The stroke of a metering pump is set by turning its head about a vertical axis, from 0 to 20°. You're designing the plate that the head rides on.

Datum: the swivel axis at the base's top face. Angles count from -y toward +x.

- Pivot: a shoulder screw, 10 mm in diameter with 6 mm of shoulder, head 16 x 3.
- Pump head: 42 mm wide, from y -36 to -90, underside at z 10, M4 threads at x ±13, y -45 and -78.
- Clamp: a hand knob's M6 stud stands in the base at radius 84, angle -26° (the plate is at 0° for no stroke). Its ends of travel should be the stops.
- Index pin, 10 mm across, at radius 110, angle -19°, to read the setting by.

The piston pulls with 100 N, up to 18 mm off the axis. Electrolyte drips on it. One per machine, 60 a year.

The plate must turn truly, clamp firmly and show its angle. It is laser-cut from 10 mm 304, which fills the height under the head and stands the drips. Pivot, slot and scale are then milled in one set-up, so the scale is true to the axis.

The outline is a fan of 104 mm radius, 1 mm clear of the index pin. An arc slot 6.2 mm wide at radius 84 runs from -26° to -46°. Its ends meet the stud at 0 and 20°, so they are the stops. The piston's pull turns the plate with 100 x 0.018 = 1.8 N m. At 84 mm the knob has to hold only 21 N by friction.

The pivot's recess, 17 mm wide and 4.1 mm deep, leaves 5.9 mm under the screw's 6 mm shoulder, so the plate turns freely with 0.1 mm of play. Four M4 screws hold the head from below, sunk so that the plate lies flat. Eleven ticks, 2° apart, are cut 0.3 mm deep near the rim.

The part in CadQuery (millimetres):

```python
"""Swivel plate. Carries the head; the arc slot's ends limit the stroke. Origin: on the swivel axis, in the underside."""

import math
import cadquery as cq

SIDES = (-1, 1)
CLEAR = {3: 3.4, 4: 4.5, 5: 5.5, 6: 6.6}
COUNTERBORE = {3: (6, 3.5), 4: (7.5, 4.5), 5: (9.5, 5.5), 6: (11, 6.5)}
LEAD_IN = 0.5
PUMP_PLATE = 10
SWIVEL_RANGE = 20
SWIVEL_R = 104
KNOB_R = 84
KNOB_ANGLE = -26
INDEX_ANGLE = -19
TICK_STEP = 2
HEAD_SCREWS = [(i * 13, y) for i in SIDES for y in (-45, -78)]


def fanned(radius, angle):
    """A point of a fan about the origin; the angle counts from -y toward +x."""
    return (radius * math.sin(math.radians(angle)), -radius * math.cos(math.radians(angle)))


def arc_slot(radius, start, end, width, height):
    """A round-ended slot along an arc of the fan."""
    inner, outer = radius - width / 2, radius + width / 2
    middle = (start + end) / 2
    return (
        cq.Workplane("XY")
        .moveTo(*fanned(outer, start))
        .threePointArc(fanned(outer, middle), fanned(outer, end))
        .tangentArcPoint(fanned(inner, end), relative=False)
        .threePointArc(fanned(inner, middle), fanned(inner, start))
        .tangentArcPoint(fanned(outer, start), relative=False)
        .close()
        .extrude(height)
    )


TICK_L, TICK_W, TICK_DEEP = 6, 1, 0.3

underside = cq.Workplane("XY")

part = (
    cq.Workplane("XY")
    .polyline([(24, 16), (-14, 16), (-70, -42), (-70, -120), (24, -120)])
    .close()
    .extrude(PUMP_PLATE)
    .intersect(cq.Workplane("XY").circle(SWIVEL_R).extrude(PUMP_PLATE))
    .edges("|Z")
    .fillet(10)
)

# A bore with a lead-in at its mouth.
part = (
    part.copyWorkplane(underside)
    .circle(10 / 2)
    .cutBlind(PUMP_PLATE)
    .faces("<Z")
    .edges(cq.selectors.NearestToPointSelector((0, 0, 0)))
    .chamfer(LEAD_IN)
)
part = part.faces(">Z").workplane(origin=(0, 0, 0)).hole(17, 4.1)

part = part.cut(arc_slot(KNOB_R, KNOB_ANGLE - SWIVEL_RANGE, KNOB_ANGLE, 6.2, PUMP_PLATE))

head_d, head_depth = COUNTERBORE[4]
part = (
    part.copyWorkplane(underside)
    .pushPoints(HEAD_SCREWS)
    .circle(CLEAR[4] / 2)
    .cutBlind(PUMP_PLATE)
    .copyWorkplane(underside)
    .pushPoints(HEAD_SCREWS)
    .circle(head_d / 2)
    .cutBlind(head_depth)
)

part = (
    part.faces(">Z")
    .workplane(origin=(0, 0, 0))
    .polarArray(
        SWIVEL_R - 1 - TICK_L / 2,
        INDEX_ANGLE - 90,
        -TICK_STEP,
        SWIVEL_RANGE // TICK_STEP + 1,
        fill=False,
    )
    .slot2D(TICK_L, TICK_W)
    .cutBlind(-TICK_DEEP)
)

result = part
```
